- Job: hold the free end of a steering gearmotor's upright shaft, so that the belt doesn't bend it.
- Datum: shaft axis, and the top of two pillars at z = 0.
- Pillars: 14 mm across, for M6 screws, at (−35, −11) and (35, 11).
- The shaft carries a 12 x 28 x 8 mm ball bearing, from z = 0 to 8, and ends at z = 9.
- Belt pull is 524 N at most, 19.5 mm below the bearing's middle; the gearbox face is 49 mm below it. Allow 500 N at the bearing, slack side included.
- The part must lift off upward, leaving the bearing on the shaft, when the belt is changed.
- Room: another belt passes 42 mm from the axis on the −y side. A round cover passes 15 mm outside the centre of the pillar at (35, 11). A rotating screw head sweeps over at z = 23.
- 25 a year, indoors.

At 500 N the force lies in the plane of the part, so a flat bar between the pillars is enough. I mill it from 10 mm 6061-T6 plate, with the outline and bearing seat in one set-up.

The seat opens downward: 28 mm with a sliding fit, 8.2 mm deep, so the bearing has 0.2 mm of end play and the bridge lifts off it. The remaining 1.8 mm is a lip, bored to 24 mm to clear the inner ring and the shaft's end.

A 40 mm boss leaves 6 mm of wall round the bearing and tapers to 16 mm ends over the pillars. The screw holes are 6.6 mm, so the bearing centres the bridge before the screws are drawn tight. Two M6 screws at about 6 kN each then hold 2 × 6,000 × 0.15 = 1,800 N by friction. Their heads end at z = 16, under the sweep at 23.

The part in OpenSCAD (millimetres):

```openscad
// Motor bridge.

$fn = 96;

CLEARANCE_M6 = 6.6;  // ISO 273, medium
EDGE = 0.5;  // lead-in chamfer
H7 = 0.01;
END_FLOAT = 0.2;
BEARING_6001 = [12, 28, 8];  // bore, outside, width
BRIDGE_T = 10;
BRIDGE_BOSS_D = 40;
BRIDGE_END_D = 16;
BRIDGE_PILLARS = [[-35, -11], [35, 11]];
BRIDGE_SEAT = BEARING_6001[2] + END_FLOAT;
INNER_RING_ROOM_D = 24;
eps = 0.01;

module bridge_outline() {
    hull() {
        circle(d = BRIDGE_BOSS_D);
        for (p = BRIDGE_PILLARS)
            translate(p) circle(d = BRIDGE_END_D);
    }
}

module bearing_seat() {
    r = (BEARING_6001[1] + H7) / 2;
    translate([0, 0, -eps]) {
        cylinder(r = r, h = BRIDGE_SEAT + eps);
        cylinder(r1 = r + EDGE + eps, r2 = r, h = EDGE + eps);
    }
}

difference() {
    linear_extrude(BRIDGE_T) bridge_outline();

    bearing_seat();

    // room for the inner ring
    translate([0, 0, BRIDGE_SEAT - eps])
        cylinder(d = INNER_RING_ROOM_D, h = BRIDGE_T - BRIDGE_SEAT + 2 * eps);

    // pillar screws
    for (p = BRIDGE_PILLARS)
        translate([p[0], p[1], -eps])
            cylinder(d = CLEARANCE_M6, h = BRIDGE_T + 2 * eps);
}
```
